A toothed belt turns the hollow input shaft of a robot's waist gear, and cables pass through that shaft. We need the wheel on the shaft.

Distances are from the gear's mounting face, along the shaft:
- The shaft is 45 mm across and ends at 34 mm. A key 6 mm wide stands out by 1.5 mm, from 17 to 33 mm.
- The gear's cover takes up the first 3 mm.
- The belt has 5 mm pitch with round teeth. It is 15 mm wide and 430 mm long, and its middle runs at 24 mm.
- The motor's wheel is 115 mm away and turns at the same speed. It guides the belt's edge on the side away from the gear.
- Peak torque is 7.2 N m, at up to 4,850 rpm.
- The wheel must not creep along the shaft, and must come off for a new gear.

Yearly need: 400.

The belt settles the teeth: 430 − 2 × 115 leaves 200 mm for two equal half turns, so each wheel has 40 teeth. The tips lie on 62.5 mm.

Under the grooves 6.6 mm of metal remain round the 45 mm bore, and 4.8 mm over the keyway. That is ample for 7.2 N m, which loads the key with only 320 N.

The toothed part is 17 mm wide, 2 more than the belt. One flange, 67 mm across and 1.5 mm thick, guards the edge toward the gear, as the other wheel guards the far edge. With the belt's middle at 24 mm, the wheel lies between 14 and 32.5 mm, on the shaft and clear of the cover.

An M4 set screw opposite the key stops creep. A 5 mm screw ends below the grooves, so the belt runs over it.

I turn it from 6061 aluminium for low inertia, broach the keyway, and cut the teeth and the thread on the mill.

The model, in CadQuery:

```python
"""J1 pulley, on the input shaft of the waist gear.
z = 0 is where its flange meets the teeth, 15.5 mm from the gear's mounting face, and z points away from the gear."""

import math
import cadquery as cq


class Pulley:
    """A round-toothed (HTD) pulley with one flange, which lies under z = 0"""

    def __init__(self, teeth, pitch, width, bore, set_screw):
        self.teeth = teeth
        self.pitch = pitch
        self.width = width
        self.bore = bore
        self.set_screw = set_screw

    @property
    def tip(self):
        return round(self.teeth * self.pitch / math.pi - {5: 1.14, 3: 0.76}[self.pitch], 2)

    @property
    def groove(self):
        """Diameter of the grooves, and of the circle through their centres."""
        d, depth = {5: (3.2, 2.16), 3: (1.9, 1.25)}[self.pitch]
        return d, self.tip - 2 * depth + d

    @property
    def tip_radius(self):
        """Opens each groove from its widest point outward."""
        return {5: 0.55, 3: 0.3}[self.pitch]

    @property
    def flange(self):
        return math.ceil(self.tip + 4), 1.5 if self.pitch == 5 else 1


J1_PULLEY = Pulley(40, 5, 17, 45, (4, 5))
KEYS = {19: (6, 2.5), 14: (5, 2), 45: (6, 1.5), 30: (4, 1.2)}  # shaft: width of its key, and how far that stands out (DIN 6885; low keys in the hollow shafts)


def pulley_section(pulley):
    d, t = pulley.flange
    r, c = pulley.bore / 2, 0.3
    return [
        (r + c, pulley.width),
        (r, pulley.width - c),
        (r, -t + c),
        (r + c, -t),
        (d / 2, -t),
        (d / 2, pulley.width),
    ]


pulley = J1_PULLEY

groove, ring = pulley.groove
wheel = (
    cq.Workplane("XZ")
    .polyline(pulley_section(pulley))
    .close()
    .revolve(360, (0, 0, 0), (0, 1, 0))
)

teeth = (
    cq.Sketch()
    .circle(pulley.tip / 2)
    .parray(ring / 2, 0, 360, pulley.teeth)
    .circle(groove / 2, mode="s")
    .reset()
    .vertices()
    .fillet(pulley.tip_radius)
    .reset()
)
toothed = cq.Workplane("XY").placeSketch(teeth).extrude(pulley.width)
wheel = wheel.cut(
    cq.Workplane("XY").circle(pulley.flange[0] / 2 + 1).extrude(pulley.width).cut(toothed)
)

if pulley.bore in KEYS:
    width, high = KEYS[pulley.bore]
    reach = pulley.bore / 2 + high + 0.3
    wheel = wheel.cut(
        cq.Workplane("XY")
        .box(reach, width, 3 * pulley.width, centered=(False, True, True))
        .translate((-reach, 0, 0))
    )

wheel = wheel.cut(
    cq.Workplane("YZ", origin=(0, 0, pulley.width / 2))
    .circle(pulley.set_screw[0] / 2)
    .extrude(pulley.flange[0])
)

result = wheel
```
